Behind the white front of a serving robot's column, a black cover hides the frame and cables and lets two tray brackets out. x runs rearward from the drive axle, z up from the floor.
- It closes the column from a tub top at z 556 to the neck at z 960.
- It meets the front shell along x -204 at z 556, -208 at z 750 and -190 at z 960. The column is 186, 156 and 200 mm wide there. The front shell has a tongue that reaches 3.5 mm rearward and the tub one 5 mm high, both set in 1.7 mm from the skin. The tub's starts at x -194 and leaves out the middle 72 mm, where a third and lowest bracket, with its top at z 556, comes out through a notch in the tub.
- Trays begin at x -152.
- Brackets: 62 mm wide, 58 mm high, tops at z 750 and 944, fitted afterwards from behind.
- Frame tabs: rear faces at x -201, y ±58, z 615, 810 and 915. A 3.5 x 16 mm screw through each also holds the front shell.
- The welded frame may be out by a millimetre. Spills and wiping.
- 1,500 a year.

Each of six points must clamp two shells on one frame tab, from behind. So the cover has six deep cups, 8 mm wide at the floor, that reach in to the tabs. Each has a 2.5 mm floor with a 4 mm hole; the screw passes floor and tab and bites in the front shell.

It is a black ABS moulding with 3 mm walls, gated at its lower edge. Cups and windows all open rearward, so the mould opens that way.

The two windows are 65 x 61 mm, 1.5 mm larger than a bracket on every side, which takes up the frame's error. Their flanks have 1 degree of draft.

The long edges are thinned to a 1.4 mm lip that lies over the front shell's tongue. Below, the cover ends 1.5 mm above the tub and laps over its tongue in the same way, so tolerances show only as an even dark gap and drips stay outside wherever there is a tongue. There is none above the three brackets, nor for about 6 mm at each front corner of the tub's top, and there a drip could run in through the 1.5 mm gap. So black neutral-cure silicone closes these gaps. Once the cover is screwed on, a 3 mm bead fills the gap over the tub from the notch out to y ±40 on both sides, and from x -204 to -190 at both front corners. Each bracket comes with its tray on, which then hides the gap above it. So a 3 mm bead is laid across the bracket's top, where it will meet the cover, just before it is pushed in; its sides and underside are filled from below once it is screwed on. Under the lowest bracket the tub's wall stands about 10 mm behind the bracket's back, so a strip of soft closed-cell foam is pushed in there first to carry the silicone. Whoever takes the cover off later must cut the silicone and lay it anew. At its rearmost the cover reaches about x -154, just short of the trays.

The part in build123d (millimetres):

```python
"""Column back."""

import functools
import math
from bisect import bisect
from itertools import accumulate
from build123d import *

WALL = 3  # moulded shells
SEAM = 0.4  # between two shells
LAP = 5
LAP_LIP = 1.4
DRAFT = 1
SHEET = 2  # thickness of the frame tabs
FAR = 400  # reaches past any shell
SIDES = (-1, 1)  # left, right
BODY_ROWS = [(240, -248.6, 246, 215, 60, 0.79, 0.79), (290, -247.2, 241, 213, 60, 0.79, 0.79), (321, -246.3, 234, 210, 60, 0.79, 0.80),
             (356, -245.3, 220, 200, 20, 0.77, 0.84), (388, -244.4, 150, 175, -62, 0.75, 0.66), (425, -243.4, 0, 146, -135, 0.70, 0.40),
             (458, -242.4, -75, 124, -175, 0.66, 0.38), (490, -241.5, -116, 110, -192, 0.63, 0.42), (520, -240.7, -146, 102, -199, 0.62, 0.48),
             (556, -239.7, -159, 93, -202, 0.62, 0.54), (640, -237.3, -162, 82, -205, 0.65, 0.56), (750, -234, -163, 78, -207, 0.67, 0.56),
             (850, -230, -162, 83, -204, 0.68, 0.56), (910, -226, -159, 91, -198, 0.68, 0.56), (960, -220, -154, 100, -188, 0.68, 0.56),
             (990, -214, -148, 107, -180, 0.68, 0.56)]
PARTING_LEAN, PARTING_BLEND = 1.2, 0.03  # body and head fall away from their widest line
DECK_Z = 264
DECK_T = 4
DECK_TOP = DECK_Z + DECK_T
UPRIGHT = (40, 20)
UPRIGHT_X = -196
UPRIGHT_REAR = UPRIGHT_X + UPRIGHT[0] / 2
TAB_X = -203
TAB_Y = 58
TAB_Z = (615, 810, 915)
SHELL_PILLAR = 55
LUG_T = 3
NECK_Z = 960
LUG_TOP = DECK_TOP + SHELL_PILLAR + LUG_T
COAMING_Z = LUG_TOP - LAP  # top of the white band round the tub
FLANK_LAP = 3.5  # of the tongue, along x
WAIST_GAP, WAIST_LAP_X = 1.5, -194  # between tub and column back, with the tub's tongue behind it
FLANK = [(-30, COAMING_Z), (-70, 324), (-104, 337), (-127, 356), (-152, 388), (-177, 427), (-192, 460), (-200, 495), (-204, 556), (-207, 656),
         (-208.5, 750), (-205.5, 852), (-200, 910), (-190, 960), (-180, 1000)]  # where white meets black
CUP_D = 8
CUP_FLOOR = 2.5
TRAY_Z = (556, 750, 944)
BRACKET_W = 62
BRACKET_H = 58
SLOT_PLAY = 1.5  # round a bracket, where it leaves the column; silicone fills it
ASTERN = (1, 0, 0)


def between(rows, z):
    """The row at height z, on curves that pass through the given rows and never overshoot them."""
    z = min(max(z, rows[0][0]), rows[-1][0])
    rates = [[(v - u) / (b[0] - a[0]) for u, v in zip(a, b)] for a, b in zip(rows, rows[1:])]
    slopes = [rates[0], *([2 * p * q / (p + q) if p * q > 0 else 0 for p, q in zip(a, b)] for a, b in zip(rates, rates[1:])), rates[-1]]
    k = min(bisect([r[0] for r in rows], z), len(rows) - 1) - 1
    h = rows[k + 1][0] - rows[k][0]
    t = (z - rows[k][0]) / h
    return [(1 + 2 * t) * (1 - t) ** 2 * a + t * (1 - t) ** 2 * h * p + t * t * (3 - 2 * t) * b + t * t * (t - 1) * h * q
            for a, b, p, q in zip(rows[k], rows[k + 1], slopes[k], slopes[k + 1])]


def section(rows, z, inset=0, lean=0):
    """The outline at height z, inset square to the skin: a front and a rear half that meet at the widest line."""
    near = [(between(rows, z + inset * math.sin(a)), inset * math.cos(a)) for a in (math.radians(d) for d in range(-80, 81, 4))]
    most, least = (max, min) if inset >= 0 else (min, max)
    front, rear, half = most(r[1] + d for r, d in near), least(r[2] - d for r, d in near), least(r[3] - d for r, d in near)
    mid, *fullness = between(rows, z)[4:]
    edges = []
    for tip, full in zip((front, rear), fullness):
        reach = 3 * full * (tip - mid)
        side, nose = Vector(mid, half, z), Vector(tip, 0, z)
        leave, arrive = Vector(reach, -abs(reach) * math.tan(math.radians(lean))), Vector(0, -3 * full * half)
        knots = [(0, side, Vector(reach, 0))]
        if lean:  # the flank takes up its lean just past the widest line
            t = PARTING_BLEND
            knots.append((t, side + (nose - side) * t * t * (3 - 2 * t) + leave * t * (1 - t) ** 2 + arrive * t * t * (t - 1),
                          (nose - side) * 6 * t * (1 - t) + leave * (1 - t) * (1 - 3 * t) + arrive * t * (3 * t - 2)))
        knots += [(1, nose, arrive), *((2 - t, Vector(p.X, -p.Y, z), Vector(-v.X, v.Y)) for t, p, v in knots[::-1])]
        steps, points, tangents = map(list, zip(*knots))
        edges.append(Edge.make_spline(points, tangents, parameters=steps, scale=False))
    return Wire(edges)


def skin(rows, inset=0, count=2, lean=0, bottom=None, top=None):
    """A solid lofted through count sections at even steps along the skin."""
    z0, z1 = rows[0][0] if bottom is None else bottom, rows[-1][0] if top is None else top
    fine = [between(rows, z0 + (z1 - z0) * k / 400) for k in range(401)]
    run = [0, *accumulate(math.hypot(b[0] - a[0], b[1] - a[1], (b[2] - a[2]) / 2, b[3] - a[3]) for a, b in zip(fine, fine[1:]))]
    heights = []
    for s in (run[-1] * k / (count - 1) for k in range(count)):
        i = min(bisect(run, s), 400) - 1
        heights.append(fine[i][0] + (fine[i + 1][0] - fine[i][0]) * (s - run[i]) / (run[i + 1] - run[i]))
    return Solid.make_loft([section(rows, z, inset, lean) for z in heights])


def taper(point, way, d, length, draft=DRAFT):
    """A boss or pin of diameter d at point, which widens by its draft along way."""
    plane = Plane(point, z_dir=way)
    return Solid.make_cone(d / 2, d / 2 + length * math.tan(math.radians(draft)), length, plane) if draft else Solid.make_cylinder(d / 2, length, plane)


def slab(plane, size, radius, z0, z1, draft=0):
    """A rectangle with round corners (round ends, if radius is None) on the plane, from z0 to z1, which widens by its draft toward z1."""
    with BuildPart() as part:
        with BuildSketch(plane.offset(z0)):
            SlotOverall(*size) if radius is None else RectangleRounded(*size, radius)
        extrude(amount=z1 - z0, taper=-draft)
    return part.part


def grown(size, by):
    return size[0] + 2 * by, size[1] + 2 * by


def layer(z0, z1):
    return Solid.make_box(2 * FAR, 2 * FAR, z1 - z0, Plane((-FAR, -FAR, z0)))


@functools.cache
def body_skin(inset):
    return skin(BODY_ROWS, inset, 44, PARTING_LEAN)


def white_side(shift=0, lapped=False):
    """All that lies ahead of and below the line where white meets black; if lapped, the line where the white shell's tongue ends."""
    line = [(x + shift + lapped * FLANK_LAP, z + shift + lapped * LAP) for x, z in FLANK]
    with BuildPart() as prism:
        with BuildSketch(Plane.XZ):
            with BuildLine():
                Spline(*line, tangents=((-1, 0), (0.3, 1)))
                Polyline(line[-1], (-FAR, line[-1][1]), (-FAR, 0), (FAR, 0), (FAR, line[0][1]), line[0])
            make_face()
        extrude(amount=FAR, both=True)
    return prism.part


def flank_lap(shift, inset):
    """The white side, and its tongue behind the lips of the tub and the column back."""
    return white_side(shift) + (white_side(shift, True) & body_skin(inset))


def bracket_slot(z, grow=0):
    """Where the bracket under the tray at z leaves the column."""
    size = grown((BRACKET_W, BRACKET_H), SLOT_PLAY + grow)
    return slab(Plane.YZ.shift_origin((0, 0, z - BRACKET_H / 2)), size, 2, UPRIGHT_REAR - 4, UPRIGHT_REAR + 50, DRAFT)


def waist_lap(inset, grow=0, front=WAIST_LAP_X):
    """What lies inside the skin at the tub's top, behind front and on both sides of the lowest bracket."""
    with BuildPart() as lap:
        with BuildSketch(Plane.XY.offset(TRAY_Z[0] - LAP)):
            with Locations((front - grow, 0)):
                Rectangle(FAR, FAR, align=(Align.MIN, Align.CENTER))
                Rectangle(FAR, BRACKET_W + 2 * (LAP - grow), align=(Align.MIN, Align.CENTER), mode=Mode.SUBTRACT)
        extrude(amount=2 * LAP + grow, taper=DRAFT)
        add(body_skin(inset), mode=Mode.INTERSECT)
    return lap.part


def cups(points, grow):
    """Screw cups that open along +x; at a grow of 0 the room for the head."""
    return [taper((x + CUP_FLOOR * (1 - grow), y, z), ASTERN, CUP_D + 4 * grow, 60) for x, y, z in points]


COLUMN_CUPS = [(TAB_X + SHEET, s * TAB_Y, z) for z in TAB_Z for s in SIDES]

with BuildPart() as back:
    add(body_skin(0))
    add(body_skin(WALL) - cups(COLUMN_CUPS, 1), mode=Mode.SUBTRACT)
    add(layer(TRAY_Z[0] + WAIST_GAP, NECK_Z) - (flank_lap(SEAM, LAP_LIP) - [taper((x - 1, y, z), ASTERN, CUP_D + 6, 20, 0) for x, y, z in COLUMN_CUPS]), mode=Mode.INTERSECT)
    add(waist_lap(LAP_LIP, WAIST_GAP, -FAR), mode=Mode.SUBTRACT)
    add([bracket_slot(z) for z in TRAY_Z[1:]] + cups(COLUMN_CUPS, 0), mode=Mode.SUBTRACT)
    add([taper(p, ASTERN, 4, 5, 0) for p in COLUMN_CUPS], mode=Mode.SUBTRACT)

result = back.part
```
